A cleaning robot charges through two contact faces on its belly, which settle onto sprung pins in a dock. Design one face.

Requirements, from the pad's centre:
- The dock's pin may land up to 5 mm off centre in any direction.
- Current is 1.5 A at 20 V. A lead is joined on the inside of the floor.
- The plastic floor is 3 mm thick. It has two slots, each 1.2 x 5.2, with their middles 10.2 to the left and right; their long sides run fore and aft.
- The robot clears the ground by only 10 mm and slides over door sills, so the pad must stand out very little and have no edge that catches.
- The floor is wet-mopped, so the face must not tarnish.
- It is fitted by hand from below and should need no loose fasteners.
- 400,000 pieces a year.

At 400,000 a year a progressive die is worth its cost, and the pad can then hold itself with tabs of its own metal. Brass C260 conducts well and bends without cracking. Nickel plating keeps the face from tarnishing.

The face is 18 x 16 with rounded corners. The sheet is 0.4 thick, and that is all that stands out below the floor. Left square, the front and rear edges would be steps 0.4 high, which can catch on a sill. The die therefore coins a bevel of 0.3 x 45° round the face's lower rim, which leaves only 0.1 of upright edge. The tabs' roots stay square at their sides, but they lie 5.5 in from the front and rear edges, so a sill already bears on the face when it gets to them. The flat of the face is 17.4 x 15.4, and a pin that lands 5 mm off centre still has at least 2.7 mm of it all round.

Two tabs, 5 wide, go up through the slots and are bent inward over the floor. They leave 3.0 between face and lips, the floor's own thickness, so the pad is clamped without screws or adhesive. The lips also give the lead a place inside the body. One tab has a section of 5 x 0.4 = 2 mm², so 1.5 A is only 0.75 A/mm².

The part in CadQuery (millimetres):

```python
"""Charging pad."""

import cadquery as cq

FLOOR_T = 3
PAD_W = 20
PAD_L = 16
PAD_T = 0.4
PAD_TAB = 5
PAD_LIP = 1.5
PAD_BEVEL = 0.3  # round the face's lower rim, so that it slides over a sill


def make_charging_pad():
    """A plate with two tabs that are bent over on the floor after fitting; its face lies on z = 0."""
    t, x = PAD_T, PAD_W / 2
    top = FLOOR_T + 2 * t
    low = (True, True, False)

    contact = (
        cq.Workplane("XY")
        .box(2 * (x - t - 0.6), PAD_L, t, centered=low)
        .edges("|Z")
        .fillet(1)
        .faces("<Z")
        .edges()
        .chamfer(PAD_BEVEL)
    )

    inside = (
        cq.Workplane("XY", origin=(0, 0, t))
        .box(2 * x, PAD_TAB, top - 2 * t, centered=low)
        .edges("|Y")
        .fillet(t)
    )
    gap = cq.Workplane("XY", origin=(0, 0, 1)).box(
        2 * (x - t - PAD_LIP), PAD_TAB, 19, centered=low
    )
    tabs = (
        cq.Workplane("XY")
        .box(2 * (x + t), PAD_TAB, top, centered=low)
        .edges("|Y")
        .fillet(2 * t)
        .cut(inside)
        .cut(gap)
    )
    return contact.union(tabs)


result = make_charging_pad()
```
